The outermost layer of a transformer coil has to hold down 14 turns of heavy copper strip, which spring outwards, are pushed outwards by a short circuit, and weigh 14 × 0.42 m × 50 mm² × 8.96 g/cm³ = 2.6 kg, or 77 N in a 3 g bump. It goes over a winding and its end fillers, together 97 × 166 mm with 39 mm corner radii, between flanges 107 mm apart that measure 100 × 172 mm, and it should stay within their edges. About 54 W of heat must pass out through it to still air, with the copper at up to 140 °C; the coil is varnished afterwards, and 3,000 are needed annually.

Strong but thin is what this layer has to be, since all the heat from the coil's skin crosses it. Glass tape, wound half-lapped and set by the varnish, is both, and it keeps its strength at 140 °C.

The wall is 0.7 mm, and 1 mm where each of the 17 laps stands up as a 5 mm wide ridge. The skin is about 0.05 m². With 0.25 W/mK for varnished glass, the heat costs about 54 / 0.05 × 0.001 / 0.25 = 4 K.

In a bump, two walls of 0.7 × 107 mm share the pull: 77 / 150 = 0.5 MPa. The outward push of a short circuit is far harder to predict and is to be tested.

Over the ridges the coil is 99 × 168 mm, so the flanges still stand 0.5 mm proud at the sides and 2 mm at top and bottom. The tape runs from flange to flange and holds the end fillers down as well.

CAD program (build123d, mm):

```python
"""Binding. The outer wrap of glass tape, from cheek to cheek; each lap stands as a ridge."""

from build123d import *

WINDOW_L = 118
BOARD = 2
FORMER_L = WINDOW_L - 1
EAR_L = 3
CHEEK_Y = FORMER_L / 2 - EAR_L
COIL_L = 2 * (CHEEK_Y - BOARD)
OVER_SECONDARY = (97, 166, 39)
WRAP_T, RIDGE, LAPS, LAP_W = 1, 0.3, 17, 5


def grown(outline, t):
    w, h, r = outline
    return w + 2 * t, h + 2 * t, r + t


def layer(inside, outside, length):
    """One layer of a coil, about z; y is up in the product."""
    with BuildPart() as tube:
        with BuildSketch():
            RectangleRounded(*outside)
            if inside[2]:
                RectangleRounded(*inside, mode=Mode.SUBTRACT)
            else:
                Rectangle(*inside[:2], mode=Mode.SUBTRACT)
        extrude(amount=length / 2, both=True)
    return tube.part


lap = layer(OVER_SECONDARY, grown(OVER_SECONDARY, WRAP_T), LAP_W)
with BuildPart() as binding:
    add(layer(OVER_SECONDARY, grown(OVER_SECONDARY, WRAP_T - RIDGE), COIL_L))
    with Locations([(0, 0, (i - (LAPS - 1) / 2) * COIL_L / LAPS) for i in range(LAPS)]):
        add(lap)

result = binding.part
```
